At four places in the arm a cable bundle has to be tied down so that it can't creep into a joint. One anchor should serve all four, 240 a year.

Every place offers one M3 thread in a milled face; the smallest is a boss 12 mm across. Taking the thread as datum, the bundle runs parallel to the face and is tied with its centre 8.5 to 12.5 mm above it. The thick bundles, 13 mm, pass with their centre about 16 mm to the side. The thinnest, 6 mm, passes only 4.5 mm to the side, nearly over the screw, and must fit there too.

Ties are ordinary ones, up to 4.5 mm wide. Allow for a tug of 20 N. The bundles twist as the joints turn, so sharp edges are out. A technician fits the screw through narrow openings with a long key.

A small angle works for all four if its upright leg stands between the two bundle positions. The thick bundles then lie against its outer face, 9 mm from the screw, and the thin one against its inner face at 7.5 mm.

It is laser cut from 1.5 mm mild steel, bent once, tumbled so that no edge cuts the wires, and zinc plated.

The foot is 10 mm wide and has one 3.4 mm hole, open from above for the long key. The leg is 12 mm high. One slot of 5 x 3 mm, its middle 7 mm above the face, takes the tie, which loops over the bar above it and so can't slip off.

The leg is weakest beside the slot, where 5 mm of its width are left. A tug of 20 N on the bar acts about 5 mm above the slot's lower edge and gives 20 x 5 / (5 x 1.52² / 6) = 52 MPa.

CAD program (OpenSCAD, mm):

```openscad
// Cable anchor.

$fn = 96;
eps = 0.01;

THIN_SHEET = 1.52;
CLEAR_M3 = 3.4;
ANCHOR_WIDTH = 10;
ANCHOR_HEEL = 4.5;
ANCHOR_FOOT = 9;
ANCHOR_LEG = 12;
TIE_SLOT = [5, 3];
TIE_SLOT_Z = 7;

function arc(r, at, start, end, steps = $fn / 4) =
    [for (i = [0:steps]) let (a = start + (end - start) * i / steps) at + r * [cos(a), sin(a)]];

module oblong(size, r) {
    offset(r = r) square(size - 2 * [r, r], center = true);
}

// A strip bent once, as (x, z); its screw stands on x = 0.
module angle_side(t, foot, leg) {
    bend = [foot - 2 * t, 2 * t];
    polygon(concat(
        [[-ANCHOR_HEEL, 0]],
        arc(2 * t, bend, -90, 0),
        [[foot, leg], [foot - t, leg]],
        arc(t, bend, 0, -90),
        [[-ANCHOR_HEEL, t]]
    ));
}

difference() {
    rotate([90, 0, 0])
        linear_extrude(ANCHOR_WIDTH, center = true)
            angle_side(THIN_SHEET, ANCHOR_FOOT, ANCHOR_LEG);

    translate([0, 0, -eps])
        cylinder(d = CLEAR_M3, h = THIN_SHEET + 2 * eps);

    translate([5, 0, TIE_SLOT_Z])
        rotate([90, 0, 90])
            linear_extrude(5)
                oblong(TIE_SLOT, 0.8);
}
```
